Over a mains converter board in an earthed aluminium channel goes this lid, which keeps tools and loose wires off live parts. It lies in two facing slots, 1.9 mm high and 1.8 mm deep, in walls 56 mm apart, and flat end caps close the channel 150 mm apart; nothing fastens it or connects it to earth. The tallest part stops 5 mm below it, the air there may reach 90 °C, and silicone has to be poured into the closed channel afterwards, for 3,000 units a year.

A metal sheet lying loose in its slots could not be relied on to be earthed, so the cover is an insulator: flame-retardant polycarbonate, which also stands the heat.

It is 149.4 x 55.4 mm, 0.3 mm short of the walls and caps on each side, and slides in from an end. At 1.5 mm thick it has 0.4 mm of play in the slots, and 1.5 mm of each long edge still rests on the ledges when it is centred.

Two 8 mm holes, 120 mm apart, let the silicone in at one end and the air out at the other. Flat, with 1 mm corners, it is cut from sheet on a steel-rule die.

The part in FreeCAD (millimetres):

```python
"""Module cover. Insulating, since it lies loose in its slots and could not be earthed."""

import FreeCAD as App
import Part
from FreeCAD import Vector

CASE_L = 150
CASE_W = 60
CASE_T = 2
FILL_X = 60
FILL_D = 8
COVER_T = 1.5
BOARD_L = CASE_L - 0.6
BOARD_W = CASE_W - 2 * CASE_T - 0.6

cover = Part.makeBox(BOARD_L, BOARD_W, COVER_T, Vector(-BOARD_L / 2, -BOARD_W / 2, 0))
corners = [e for e in cover.Edges if e.BoundBox.ZLength > COVER_T / 2]
cover = cover.makeFillet(1, corners)

holes = [
    Part.makeCylinder(FILL_D / 2, COVER_T + 2, Vector(x, 0, -1))
    for x in (-FILL_X, FILL_X)
]
result = cover.cut(holes)

Part.show(result)
```
